This pulley turns the rotary spline nut of a robot's quill. Heights are from the nut's upper end face.

- Nut: Ø40 mm, standing 5 mm out of its bearing ring; six M4 threads on Ø31 mm in its end
- Bearing ring's screw heads: between Ø57 and Ø71 mm, up to 1 mm below the datum
- Quill: Ø20 mm, sliding through the middle
- Belt: 3GT, 15 mm wide, in a band from 1 to 17 mm; 72 teeth for the ratio
- A separate ring, bore 64 mm, 1 mm thick, guides the belt's lower edge
- Torque: 11 N m peak, reversing; 333 rpm
- Room: Ø74 mm, and 18 mm upward
- Yearly need: 2,000

A 72-tooth 3GT pulley measures 68 mm over its tips, and the teeth must start just above a circle of screw heads. So the body is stepped. A Ø48 collar reaches 3 mm down over the nut and centres on its Ø40, inside the heads. The wide part begins 0.3 mm below the datum, 0.7 mm clear of them.

The pulley is cut from toothed 6061 stock, so only turning and drilling remain, and then it is anodised. A 5 mm web takes six M4 screws. At 4 kN each they hold 6 × 4,000 × 0.15 × 0.0155 = 56 N m by friction, against 11. Above the web a Ø54 bore lightens the rim and gives a driver room. The web's Ø22 hole clears the quill by 1 mm all round.

The guide ring's seat is turned to Ø64.1, below the tooth roots, for a press fit.

The model, in CadQuery:

```python
"""Spline nut pulley."""

import math
import cadquery as cq

LEAD_IN = 0.5
PRESS = 0.095  # interference, twice IT8
CLEAR = 4.5
NUT_D = 40
NUT_BOLTS = 31
NUT_SCREWS = 6
BELT_PITCH = 3
PITCH_LINE = 0.38
FLANK_R, FLANK_OFFSET, ROOT_R, TIP_R = 1.52, 0.6, 0.85, 0.25  # the 3GT groove, 0.01 a side wider than the belt's tooth
MODULE = BELT_PITCH / math.pi
TEETH = 72
RIM_SEAT = 1.3
RIM_BORE = 64
TIP_D = round(TEETH * MODULE - 2 * PITCH_LINE, 2)
PULLEY_WEB, PULLEY_BORE, PULLEY_PILOT = 5, 22, 3
SPLINE_TEETH_Z = (1, 17)


def rotated(p, angle):
    a = math.radians(angle)
    return cq.Vector(p.x * math.cos(a) - p.y * math.sin(a), p.x * math.sin(a) + p.y * math.cos(a))


def across(p):
    return cq.Vector(p.x, -p.y)


def arc(centre, a, b):
    return a, centre + (a + b - centre * 2).normalized() * (a - centre).Length, b


def groove_arcs(teeth):
    """One pitch of 3GT pulley stock, as arcs of (start, middle, end): tip radius, flank, root, flank, tip radius and land. The groove lies on +x."""
    r, reach = TIP_D / 2, FLANK_R + TIP_R
    flank = cq.Vector(r, -FLANK_OFFSET)
    root = cq.Vector(r - math.sqrt((FLANK_R - ROOT_R) ** 2 - FLANK_OFFSET ** 2), 0)
    spread = math.degrees(math.acos(
        (flank.Length ** 2 + (r - TIP_R) ** 2 - reach ** 2) / (2 * flank.Length * (r - TIP_R))
    ))
    tip = rotated(flank.normalized(), spread) * (r - TIP_R)
    low = flank + (root - flank).normalized() * FLANK_R
    high = flank + (tip - flank).normalized() * FLANK_R
    land = tip.normalized() * r
    side = [arc(flank, low, high), arc(tip, high, land)]
    return [
        *[tuple(across(p) for p in points[::-1]) for points in side[::-1]],
        (across(low), root - cq.Vector(ROOT_R, 0), low),
        *side,
        arc(cq.Vector(0, 0), land, rotated(across(land), 360 / teeth)),
    ]


def stock_arcs(teeth):
    """The whole outline of the stock; a tooth stands on +x."""
    groove = groove_arcs(teeth)
    return [[rotated(p, 360 * (k + 0.5) / teeth) for p in points] for k in range(teeth) for points in groove]


# The turned section, as (diameter, z)
z0, z1 = SPLINE_TEETH_Z
hub_d = NUT_D + 8
tight = RIM_BORE + PRESS
over_teeth = TIP_D + 0.4
recess_d = NUT_D + 14
outside = [
    (hub_d - 2 * LEAD_IN, -PULLEY_PILOT),
    (hub_d, -PULLEY_PILOT + LEAD_IN),
    (hub_d, z0 - RIM_SEAT),
    (tight - 2 * 0.3, z0 - RIM_SEAT),
    (tight, z0 - RIM_SEAT + 0.3),
    (tight, z0),
    (over_teeth, z0),
    (over_teeth, z1 - LEAD_IN),
    (over_teeth - 2 * LEAD_IN, z1),
]
inside = [
    (NUT_D + 2 * LEAD_IN, -PULLEY_PILOT),
    (NUT_D, -PULLEY_PILOT + LEAD_IN),
    (NUT_D, 0),
    (PULLEY_BORE, 0),
    (PULLEY_BORE, PULLEY_WEB),
    (recess_d, PULLEY_WEB),
    (recess_d, z1 - LEAD_IN),
    (recess_d + 2 * LEAD_IN, z1),
]
turned = (
    cq.Workplane("XZ")
    .polyline([(d / 2, z) for d, z in outside + inside[::-1]])
    .close()
    .revolve(360, (0, 0, 0), (0, 1, 0))
)

# A length of pulley stock
arcs = stock_arcs(TEETH)
stock = cq.Workplane("XY", origin=(0, 0, -PULLEY_PILOT - 1)).moveTo(arcs[0][0].x, arcs[0][0].y)
for _, middle, end in arcs:
    stock = stock.threePointArc((middle.x, middle.y), (end.x, end.y))
stock = stock.close().extrude(z1 + PULLEY_PILOT + 2)

screw_holes = (
    cq.Workplane("XY")
    .polarArray(NUT_BOLTS / 2, 0, 360, NUT_SCREWS)
    .circle(CLEAR / 2)
    .extrude(PULLEY_WEB)
)

result = stock.intersect(turned).cut(screw_holes)
```
